Please design the long beam for the bed of a pipe mill. Two identical ones lie 450 mm apart, 40 a year in all.

Measured from its front end, the beam runs to 7,882 mm, with an end plate at each end. The deck lies on top. Legs, 120 × 160 mm, stand beneath at 2,815 and 6,550, their tops 120 mm below the deck. Nine cross members, 120 mm high, join the beams' inner sides, and a motor plate lies beneath at 2,925 to 3,225.

Tapped holes:
- underside, 19 left of the axis: M5 at 50, 790, 1,588 and 1,745 for cable saddles
- underside, 42 right: M6 at 768 for an earth screw
- left side: M4 at 136 (24 above the axis) and 184 (24 below) for a stop button

The front overhangs. The left beam is worse off: estimated 1.4 kN of moving carriage up to 2,360 mm ahead of the leg's face, and 2.5 kN of fixed weight centred 1,050 mm ahead.

The overhang decides the section. About the front leg the load gives 1,400 × 2,360 + 2,500 × 1,050 = 5.9 million N mm. A 120 × 120 × 6 mm box tube has a section modulus of about 95,000 mm³, so it sees 62 MPa before the deck's help is counted. S235 yields at 235 MPa and welds readily to deck, legs and cross members.

A closed tube also resists twisting, which matters because the carriage's weight is not shared equally by the two beams. Its 120 mm height fills the space between deck and legs. Its sides are flat for 102 mm between the 9 mm corner radii, and there the cross members' upright walls meet them squarely. The cross members' top and bottom walls lie over the radii, which leaves a groove there that opens from 0.5 to 9 mm. At the bottom the weld must fill it. At the top the deck, already in place, covers it, and is welded to both beam and cross member instead.

The tube is sawn to 7,882 mm and needs no other shaping. The small threads go straight through the 6 mm wall. They are tapped once the bed has been welded, so heat and spatter cannot spoil them. Both beams get the same holes, although each uses only some, so there is one part to make and no left or right to mix up.

The part in build123d (millimetres):

```python
"""Beam."""

from build123d import *

DECK_T = 15
BED_LEFT, BED_RIGHT, BED_L = -183, 387, 7900
BEAM, BEAM_WALL, END_T = 120, 6, 8
NOSE_L = 2
BEAM_Y = (NOSE_L + END_T, BED_L - END_T)
BEAM_X = (BED_LEFT + BEAM / 2, BED_RIGHT - BEAM / 2)
STOP_SCREWS = [(-24, -24), (24, 24)]
SAW_STOP = Pos(BED_LEFT, 170, -DECK_T - BEAM / 2) * Rot(0, -90, -90)
SADDLE_SCREW_X = 18
BEAM_SADDLE_X, BEAM_SADDLES = -37, [(0, 60), (0, 800), (0, 1598), (1, 1755)]  # (beam, y)
BEAM_EARTH = (42, 778)
COARSE = {3: 0.5, 4: 0.7, 5: 0.8, 6: 1, 8: 1.25, 10: 1.5, 12: 1.75, 16: 2, 20: 2.5, 24: 3}
X, Y, Z = Vector(1, 0, 0), Vector(0, 1, 0), Vector(0, 0, 1)
CUT = Mode.SUBTRACT
BASE = (Align.CENTER, Align.CENTER, Align.MIN)


def mirrored(half):
    """A whole outline from its right half."""
    return [*half, *((-p[0], *p[1:]) for p in reversed(half))]


def boss(starts, way, d, length, mode=Mode.ADD):
    with Locations(*[Plane(p, z_dir=way) for p in starts]):
        Cylinder(d / 2, length, align=BASE, mode=mode)


def drill(starts, way, d, depth, counterbore=None, pointed=False):
    boss(starts, way, d, depth, CUT)
    if counterbore:
        boss(starts, way, *counterbore, CUT)
    if pointed:  # a drill point of 140 degrees
        with Locations(*[Plane(Vector(p) + way * depth, z_dir=way) for p in starts]):
            Cone(d / 2, 0, 0.18 * d, align=BASE, mode=CUT)


def core_size(d, pitch=None):
    return round(d - (pitch or COARSE[d]), 1)


def tap_blind(starts, way, d, depth, pitch=None, pointed=False):
    """A blind thread; its core is drilled three pitches deeper."""
    drill(starts, way, core_size(d, pitch), depth + 3 * (pitch or COARSE[d]), (d, depth), pointed)


def saddle_holes(places, wall=None):
    """The thread for each saddle's screw, through a wall or blind."""
    for place in places:
        seat = Plane(place * Pos(SADDLE_SCREW_X, 0, 0))
        if wall:
            drill([seat.origin], seat.z_dir, 5, wall)
        else:
            tap_blind([seat.origin], seat.z_dir, 5, 10)


def sketch_of(points, plane):
    """A closed outline. (u, v) is a corner, (u, v, r) a rounded one, (u, v, "arc") a point on an arc between its neighbours."""
    with BuildSketch(plane) as sketch:
        with BuildLine():
            for k, p in enumerate(points):
                q, after = points[(k + 1) % len(points)], points[(k + 2) % len(points)]
                if q[-1] == "arc":
                    ThreePointArc(p[:2], q[:2], after[:2])
                elif p[-1] != "arc":
                    Line(p[:2], q[:2])
        make_face()
        for p in points:
            if len(p) == 3 and p[2] != "arc":
                fillet(sketch.vertices().sort_by_distance(p[:2])[0], p[2])
    return sketch.sketch


def across(way, start):
    """The sketch plane square to an axis: (y, z) across X, (x, z) across Y, (x, y) across Z."""
    return Plane.YZ.offset(start) if way == X else Plane.XZ.offset(-start) if way == Y else Plane.XY.offset(start)


def prism(points, way, span, mode=Mode.ADD):
    extrude(sketch_of(points, across(way, span[0])), amount=span[1] - span[0], dir=way, mode=mode)


def box_tube(w, h, wall, way, span):
    for inset, r, mode in ((0, 1.5 * wall, Mode.ADD), (wall, 0.5 * wall, CUT)):
        prism(mirrored([(w / 2 - inset, inset - h / 2, r), (w / 2 - inset, h / 2 - inset, r)]), way, span, mode)


start, end = BEAM_Y
with BuildPart() as beam:
    box_tube(BEAM, BEAM, BEAM_WALL, Y, (0, end - start))
    saddle_holes([Pos(BEAM_SADDLE_X, y - start, -BEAM / 2) for _, y in BEAM_SADDLES], BEAM_WALL)
    drill([(BEAM_EARTH[0], BEAM_EARTH[1] - start, -BEAM / 2)], Z, 6, BEAM_WALL)
    drill([(Pos(-BEAM_X[0], -start, DECK_T + BEAM / 2) * SAW_STOP * Pos(x, y)).position for x, y in STOP_SCREWS], X, 4, BEAM_WALL)

result = beam.part
```
